- First gear of a small toy's drive: it takes the motor's turn through a right angle into a nylon crown gear.
- Motor shaft: 2 mm, knurled at its end, standing 9 mm out of the can. Datum: the can's front.
- Crown gear: 24 teeth, module 0.5, axis 13 mm from the datum and square to the shaft. Its teeth lie 6.1 to 7.2 mm from the datum and stand 1 mm high; their tips are 1.7 from the shaft's axis and their roots 2.7.
- The crown gear has a hub of 3.1 mm radius that turns across the shaft's line.
- Reduction wanted here: 3 to 1. About 1 mN m at 9,500 rpm, greased once for life.
- It must be quiet. 100,000 a year.

Three to one against 24 teeth means 8 teeth, which on module 0.5 is a very small gear. The load is small too: 1 mN m at 2 mm radius is 0.5 N on a tooth. So a moulded acetal pinion is enough; it runs quietly on nylon and costs far less than cut brass.

The teeth are shifted outward by 0.3 module. That reduces the undercut that weakens an 8-tooth gear, and leaves 0.55 mm of wall between root and bore; unshifted it would be 0.4. The tips reach 2.58 from the axis, just short of the crown gear's disc at 2.7.

The bore is 1.94 for a press on the 2 mm shaft, and the knurl helps it grip. A small countersink at one end starts it straight. The pinion is 5 long and sits flush with the shaft's end, from 4 to 9 mm off the can. That covers the crown teeth with room at both sides, and stays 0.9 clear of the turning hub.

CAD program (FreeCAD, mm):

```python
"""Motor pinion. Its countersunk end, at z = 0, faces the motor, 4 mm from the can's front."""

import math
import FreeCAD as App
import Part
from FreeCAD import Vector

MODULE, SHIFT, BACKLASH = 0.5, 0.3, 0.1
MOTOR_TEETH = 8
PINION_LONG = 5


def gear_outline(teeth, shift, phase=0):
    """Involute teeth of 20 degrees; at phase 0 a tooth points along +x, at 0.5 a gap."""
    pressure, pitch = math.radians(20), MODULE * teeth / 2
    base, root, tip = pitch * math.cos(pressure), pitch + MODULE * (shift - 1.25), pitch + MODULE * (shift + (0.85 if shift > 0 else 1))
    thick = MODULE * (math.pi / 2 + 2 * shift * math.tan(pressure)) - BACKLASH / 2

    def flank(r, tooth, way):
        rolled = math.acos(min(base / r, 1))
        angle = 2 * math.pi * (tooth + phase) / teeth + way * (thick / 2 / pitch + math.tan(pressure) - pressure - math.tan(rolled) + rolled)
        return Vector(r * math.cos(angle), r * math.sin(angle), 0)

    start, edges = max(base, root), []
    middle = (start + tip) / 2
    for k in range(teeth):
        if start > root:
            edges.append(Part.LineSegment(flank(root, k, -1), flank(start, k, -1)))
        edges.append(Part.Arc(flank(start, k, -1), flank(middle, k, -1), flank(tip, k, -1)))
        edges.append(Part.LineSegment(flank(tip, k, -1), flank(tip, k, 1)))
        edges.append(Part.Arc(flank(tip, k, 1), flank(middle, k, 1), flank(start, k, 1)))
        if start > root:
            edges.append(Part.LineSegment(flank(start, k, 1), flank(root, k, 1)))
        edges.append(Part.LineSegment(flank(root, k, 1), flank(root, k + 1, -1)))
    return Part.Face(Part.Wire([e.toShape() for e in edges]))


pinion = gear_outline(MOTOR_TEETH, SHIFT).extrude(Vector(0, 0, PINION_LONG))
pinion = pinion.cut(Part.makeCylinder(0.97, PINION_LONG + 2, Vector(0, 0, -1)))  # pressed on the 2 mm shaft
pinion = pinion.cut(Part.makeCone(1.8 / 2 + 0.35 * math.tan(math.radians(35)), 1.8 / 2, 0.35))

result = pinion
Part.show(result)
```
